A welding torch's cable, carrying up to 350 A, slides along the roof of a 50 mm wide tunnel in a robot's aluminium forearm and bends up round the tunnel's front edge as the wrist moves; this part keeps it from chafing on the metal and insulates it there. The roof is flat for 155 mm behind the front face, the edge between them is rounded to 16 mm, and the face rises 44 mm above the roof, with two M4 threads 33 mm above the roof and 14 mm either side of the middle. It works near hot spatter, gets replaced when worn, and 3,000 are needed a year.

Spatter rules out a plastic that goes on burning, and the cable needs a smooth, insulating surface. Flame-retardant polycarbonate sheet gives both. Cut on a router, since a laser chars polycarbonate of this thickness, and bent hot over a form, it needs no mould.

The sheet is 3 mm thick and 46 mm wide, which leaves 2 mm each side in the tunnel. Its inner bend is 16 mm, so it lies against the rounded edge, and the cable sees an outer radius of 19 mm with no corner. The long leg runs 120 mm back under the roof, where the cable rubs. Its rear end stands 3 mm below the roof, where a square edge would chafe the cable as it slides across, so the lower edge is rounded to 1.5 mm, with a rounding cutter on the router before the sheet is bent.

The short leg goes up the front face and holds the liner by two 4.5 mm holes. They sit high on that leg, away from the bend, and both screws can be reached from the front when the liner is changed.

The part in build123d (millimetres):

```python
"""Tunnel liner. The torch cable slides on it, and not on the casting, where it bears on the tunnel's roof and mouth.

x = 0 is the tunnel's front face, and z = 0 the underside of the long leg, 3 mm below the roof.
"""

from build123d import *

WAYS = {"+X": (1, 0, 0), "-X": (-1, 0, 0), "+Y": (0, 1, 0), "-Y": (0, -1, 0), "+Z": (0, 0, 1), "-Z": (0, 0, -1)}


def seat(x, y, z, way):
    """A place on a face that looks that way."""
    return Plane((x, y, z), x_dir=(0, 1, 0) if "X" in way else (1, 0, 0), z_dir=WAYS[way]).location


def spots(place, points, height=0):
    return [place * Pos(x, y, height) for x, y in points]


CLEARANCE = {3: 3.4, 4: 4.5, 5: 5.5, 6: 6.6, 8: 9, 10: 11, 16: 18}
BEND_RADIUS = 8
MOUTH_RADIUS = 16
LINER = (120, 44, 46, 3)
END_ROUND = 1.5  # of the rear end's lower edge, which the cable slides across
LINER_SCREWS = [(-14, 36), (14, 36)]
AHEAD = seat(0, 0, 0, "+X")
DOWN = (Align.CENTER, Align.CENTER, Align.MAX)


def outline(corners, *discs):
    """A sketch through corners (x, y, radius), joined with discs (x, y, diameter)."""
    if sum(a[0] * b[1] - b[0] * a[1] for a, b in zip(corners, [*corners[1:], corners[0]])) < 0:
        corners = corners[::-1]
    with BuildSketch() as sketch:
        Polygon(*[corner[:2] for corner in corners], align=None)
        for x, y, radius in corners:
            if radius:
                fillet(sketch.vertices().sort_by_distance((x, y, 0))[0], radius)
        for x, y, diameter in discs:
            with Locations((x, y)):
                Circle(diameter / 2)
    return sketch.sketch


def holes(places, diameter, depth, above=0):
    """Cuts plain holes under the places, and clears the room above them."""
    with Locations(*[place * Pos(0, 0, above) for place in places]):
        Cylinder(diameter / 2, depth + above, align=DOWN, mode=Mode.SUBTRACT)


def angle_section(foot, height, thickness, radius=BEND_RADIUS):
    """A bent angle: the leg stands in front of x = 0 and the foot points to -x."""
    return Plane.XZ * outline([(-foot, 0, 0), (thickness, 0, radius + thickness), (thickness, height, 0), (0, height, 0),
                               (0, thickness, radius), (-foot, thickness, 0)])


length, height, width, thickness = LINER
with BuildPart() as liner:
    extrude(angle_section(length, height, thickness, MOUTH_RADIUS), width / 2, both=True)
    fillet(liner.edges().filter_by(Axis.Y).group_by(Axis.X)[0].group_by(Axis.Z)[0], END_ROUND)
    holes(spots(AHEAD, LINER_SCREWS, thickness), CLEARANCE[4], thickness)

result = liner.part
```
